- Pushes and pulls the jaw links of an underwater gripper; it slides but doesn't turn.
- Datum: the axis of an 8 mm cross pin with the jaws shut; distances run rearward. From there the rod moves 33 mm back to open them.
- Two O-rings for a 12 mm rod, at 58 and 64, in a 12 mm bore from 38 to 86. Sea in front, oil behind.
- A turning nut, 5/16-14 Acme, threaded from 115 to 136, with a clear 8 mm bore behind it.
- The jaws' hubs begin 20 mm ahead of the datum.
- The rod goes in from the front, through the O-rings.
- Force up to 1.3 kN either way; the nut's torque of 0.85 N m is held at the pin.
- 20 a year.

The front half runs in the sea and through seals, so the rod is 316, turned from both ends on the tailstock.

It enters through the O-rings, thread first. The thread is 7.94 mm across and the sealing part 11.95 mm, so the thread passes without touching them. A 3 mm long taper then opens the rings gently.

The nut is 21 mm long and the stroke 33 mm, so 54 mm of thread keeps the nut engaged over its whole length, but for the 1.2 mm chamfer at the thread's end when the jaws are shut. Behind the sealing part a neck of 5.7 mm gives the threading tool its run-out.

That neck and the reamed cross hole are the weak sections. At 1.3 kN the neck bears 1,300 / 25.5 = 51 N/mm², and the metal beside the 8 mm hole 1,300 / 24 = 54 N/mm². The nut's 0.85 N m also twists the neck on its way to the pin, with 16 × 850 / (π × 5.7³) = 23 N/mm² of shear. Together that is √(51² + 3 × 23²) = 65 N/mm², so the neck is the weaker of the two, at a third of the 200 N/mm² or so at which 316 yields. The rod ends 7 mm ahead of the pin, well short of the jaws.

The part in CadQuery (millimetres):

```python
"""Grip rod. It goes in from the front: its thread passes the O-rings untouched.

Drawn from the thread's rear end, z forward; the cross pin, the brief's datum, lies at z = 136.
"""

import cadquery as cq

ROD_THREAD = 7.94
ROD_D = 12
ROD_X = 330
ROD_THREAD_L = 54
ROD_PIN_X = 466
PIN_D = 8
CENTRE_D, CENTRE_DEPTH = 2.5, 2.17  # centre holes of shafts


def section(points):
    """Half section of a round piece, as (diameter, z)."""
    return cq.Workplane("XZ").polyline([(p[0] / 2, p[1]) for p in points]).close()


ROD_TIP, ROD_NECK = 7, 5.7

d, pin = ROD_D - 0.05, ROD_PIN_X - ROD_X
end, shoulder = pin + ROD_TIP, ROD_THREAD_L + 4
rod = section([
    (0, CENTRE_DEPTH), (CENTRE_D, 0), (ROD_NECK, 0), (ROD_THREAD, 1.2), (ROD_THREAD, ROD_THREAD_L), (ROD_NECK, ROD_THREAD_L), (ROD_NECK, shoulder), (d - 3, shoulder),
    (d, shoulder + 3), (d, end - 1), (d - 2, end), (CENTRE_D, end), (0, end - CENTRE_DEPTH),
]).revolve(360, (0, 0, 0), (0, 1, 0))
rod = rod.cut(
    cq.Workplane("XZ", origin=(0, 0, pin)).circle(PIN_D / 2).extrude(ROD_D / 2 + 1, both=True)
)

result = rod
```
